We need a beam that ties the two side rails of a vehicle's deck together. Take its middle as datum. The rails' inner faces stand at 255 mm to either side. Each rail is 45 mm high and has an 11 mm hole on your beam's axis, through which an M10 screw reaches 23.5 mm into the beam. Top and bottom must lie flush with the rails.

A deck plate is screwed on top with M5 at 0, 133 and 236 mm from the middle, and a mast foot with M8 at 40. Underneath, M8 screws hold a drive base at 184 and hanging rods at 227. Not every beam uses every place, and hose clips will be added later.

Worst load: 1,350 N spread over the length, carried on the base's screws at 184. Wet air and pesticide drift. 240 a year.

One beam has to serve places with different fixings, so I use slotted profile, 45 x 45, with a 10 mm slot in each face. M5 and M8 slot nuts then go wherever they are wanted, and nothing is drilled along the length. The nuts slide in only from the ends, which the rails close, so spare ones for the later hose clips must go in before the second rail is screwed on. Being 45 high, it lies flush with the rails.

It is sawn to 510 mm. The profile's 8.5 mm core hole is the tapping size for M10, so each end only needs a tap, 28 mm deep for the 23.5 mm of screw.

Bending: 1,350 N over 510 mm on supports 368 apart gives at most 38 N m. The solid core alone, 18 mm square with its hole, would see 40 MPa; the four slotted corners come on top of that. 6063-T6 stands the wet without paint, so the nuts slide freely and the beam needs no coating.

The part in FreeCAD (millimetres):

```python
"""Cross member."""

import math

import FreeCAD as App
import Part
from FreeCAD import Vector

RIGHT = Vector(1, 0, 0)
BOTH = (-1, 1)
G14 = 13.16
G38 = 16.66
CORE = {3: 2.5, 4: 3.3, 5: 4.2, 6: 5, 8: 6.8, 10: 8.5, 12: 10.5, 16: 15, G14: 11.8, G38: 15.25}
DECK_W = 600
PROFILE, SLOT_W, SLOT_LIP, SLOT_ROOM, SLOT_FLOOR = 45, 10, 4.5, 21, 9
PROFILE_VOID, PROFILE_VOID_AT = 7, 17
MEMBER_L = DECK_W - 2 * PROFILE


def outline(corners, x):
    """A face at x through corners (y, z) or (y, z, fillet radius), with fillets at right angles only."""
    points = [Vector(x, c[0], c[1]) for c in corners]
    bends = []
    for i, corner in enumerate(corners):
        p = points[i]
        if len(corner) > 2:
            back = (points[i - 1] - p).normalize() * corner[2]
            ahead = (points[(i + 1) % len(points)] - p).normalize() * corner[2]
            bends.append((p + back, p + (back + ahead) * (1 - math.sqrt(0.5)), p + ahead))
        else:
            bends.append((p,))
    edges = []
    for i, bend in enumerate(bends):
        edges.append(Part.LineSegment(bends[i - 1][-1], bend[0]).toShape())
        if len(bend) > 1:
            edges.append(Part.Arc(*bend).toShape())
    return Part.Face(Part.Wire(edges))


def holes(shape, points, along, d, depth):
    for p in points:
        shape = shape.cut(Part.makeCylinder(d / 2, depth, p, along))
    return shape


def sideways(points, x=0):
    return [Vector(x, y, z) for y, z in points]


def profile_corners():
    """45 x 45 profile with four 10 mm slots."""
    h, w, room = PROFILE / 2, SLOT_W / 2, SLOT_ROOM / 2
    slot = [(h, w, 0.8), (h - SLOT_LIP, w), (h - SLOT_LIP, room), (SLOT_FLOOR + 4.5, room), (SLOT_FLOOR, room - 4.5)]
    side = [(c[0], -c[1], *c[2:]) for c in slot] + slot[::-1] + [(h, h, 3)]
    return [(c[0] * a - c[1] * b, c[0] * b + c[1] * a, *c[2:]) for a, b in ((1, 0), (0, 1), (-1, 0), (0, -1)) for c in side]


PROFILE_VOIDS = [(su * PROFILE_VOID_AT, sv * PROFILE_VOID_AT) for su in BOTH for sv in BOTH]
FRAME_THREAD = 28

half = MEMBER_L / 2
member = outline(profile_corners(), -half).extrude(RIGHT * MEMBER_L)
member = holes(member, [Vector(-half, 0, 0)], RIGHT, CORE[10], MEMBER_L)
member = holes(member, sideways(PROFILE_VOIDS, -half), RIGHT, PROFILE_VOID, MEMBER_L)
for s in BOTH:
    member = holes(member, [Vector(s * half, 0, 0)], Vector(-s, 0, 0), 10, FRAME_THREAD)

result = member
Part.show(result)
```
